The battery and electronics in one hull of a survey boat are mounted on this part at the bench, then lowered in as a unit. Both hulls use the same part.

Datum: hull centreline at the middle of three cross floors; x to port, y aft, in mm.

- Floor tops are level, at y = -156, 0 and 157. The outer two have 2.7 mm pilot holes at x = ±50.
- It goes straight down through an opening 140 wide, from y = -170 to 294. A motor cover starts at y = 187.
- Battery, 70 × 151, 1.2 kg: centre (-8, -63), two 20 mm straps at y = -108 and -38.
- Sounder, 34 × 165: M4 screws at (49, -139) and (49, 39).
- Circuit board: M3 standoffs at x = ±50, y = 57 and 127.
- Speed controller, 62 × 30: centre (0, 155), one 4.8 mm tie at y = 147.
- Bilge water may splash it.

This is a flat carrier for about 1.6 kg, resting on three floors, so a plate is enough. It is routed from 4 mm ABS, which does not rust and takes heat-set inserts. The longest free span is under 150 mm.

The opening sets the width: 136 mm leaves 2 mm a side. At 346 mm long, the plate ends 7 mm short of the motor cover.

Four 4.5 mm holes pass the screws into the outer floors. Holes of 5 mm and 4 mm take M4 and M3 inserts for sounder and board, so no nut has to be reached from below. Battery straps run through 5 × 30 mm slots close beside the battery. The controller's tie has shorter slots, placed so that it passes clear of the aft floor.

Three windows under battery, board and sounder save mass and let splashed water fall to the bilge. All outlines go right through, so one side of the sheet is cut and nothing is turned over.

CAD program (FreeCAD, mm):

```python
"""Hull tray.

x runs to port, y aft, z up from the floor tops. Here y = 0 lies 72 mm aft of the middle floor: add 72 to any y for the brief's.
"""

import FreeCAD as App
import Part
from FreeCAD import Vector

SIDES = (-1, 1)  # starboard, port
HATCH_R = 10
INSERT_D, SMALL_INSERT_D = 5, 4  # holes for M4 and M3 heat-set inserts, whose knurl melts into the wall
M4_CLEAR = 4.5
TIE_W = 4.8
FLOORS_Y = (-228, -72, 85)
FLOOR_T = 8
TRAY_W = 136
TRAY_Y = (-238, 108)
TRAY_T = 4
TRAY_SCREW_X = 50
BATTERY_SIZE = (70, 151, 80)
BATTERY_AT = (-8, -135)
STRAPS_Y = (-180, -110)
STRAP_W = 20
SLOT_T = 5
TRAY_WINDOW, BOARD_WINDOW, SOUNDER_WINDOW = (36, 116), (84, 56), (21, 140)
SOUNDER_AT = (49, -122)
SOUNDER_EAR = 89
ESC_SIZE, ESC_Y = (62, 30, 18), 83
POWER_BOARD = (110, 80)
POWER_BOARD_Y = 20
BOARD_MARGIN = 5


def board_holes(size, y=0):
    return [(s * (size[0] / 2 - BOARD_MARGIN), y + t * (size[1] / 2 - BOARD_MARGIN)) for s in SIDES for t in SIDES]


TRAY_SCREWS = [(s * TRAY_SCREW_X, y) for y in FLOORS_Y[::2] for s in SIDES]
SOUNDER_SCREWS = [(SOUNDER_AT[0], SOUNDER_AT[1] + s * SOUNDER_EAR) for s in SIDES]
TRAY_HOLES = [(x, y, d) for d, places in ((M4_CLEAR, TRAY_SCREWS), (INSERT_D, SOUNDER_SCREWS), (SMALL_INSERT_D, board_holes(POWER_BOARD, POWER_BOARD_Y))) for x, y in places]
TRAY_SLOTS = [(BATTERY_AT[0] + s * (BATTERY_SIZE[0] + SLOT_T - 1) / 2, y, STRAP_W + 2 * SLOT_T) for y in STRAPS_Y for s in SIDES]
TRAY_SLOTS += [(s * (ESC_SIZE[0] + SLOT_T - 1) / 2, ESC_Y - FLOOR_T, TIE_W + 2 * SLOT_T) for s in SIDES]


def rounded_plate(x, y, width, length):
    """Plate centred on x, y, with its upright edges rounded."""
    box = Part.makeBox(width, length, TRAY_T, Vector(x - width / 2, y - length / 2, 0))
    return box.makeFillet(HATCH_R, [e for e in box.Edges if e.BoundBox.ZLength > TRAY_T / 2])


def slot(x, y, length):
    """Round-ended slot along y, centred on x, y."""
    r = SLOT_T / 2
    c = length / 2 - r
    a, b = Vector(x + r, y - c, 0), Vector(x + r, y + c, 0)
    d, e = Vector(x - r, y + c, 0), Vector(x - r, y - c, 0)
    outline = Part.Wire([
        Part.LineSegment(a, b).toShape(),
        Part.Arc(b, Vector(x, y + c + r, 0), d).toShape(),
        Part.LineSegment(d, e).toShape(),
        Part.Arc(e, Vector(x, y - c - r, 0), a).toShape(),
    ])
    return Part.Face(outline).extrude(Vector(0, 0, TRAY_T))


tray = rounded_plate(0, sum(TRAY_Y) / 2, TRAY_W, TRAY_Y[1] - TRAY_Y[0])
cutouts = [Part.makeCylinder(d / 2, TRAY_T, Vector(x, y, 0)) for x, y, d in TRAY_HOLES]
cutouts += [slot(x, y, length) for x, y, length in TRAY_SLOTS]
for at, window in ((BATTERY_AT, TRAY_WINDOW), ((0, POWER_BOARD_Y), BOARD_WINDOW), (SOUNDER_AT, SOUNDER_WINDOW)):
    cutouts.append(rounded_plate(*at, *window))

result = tray.cut(cutouts)
Part.show(result)
```
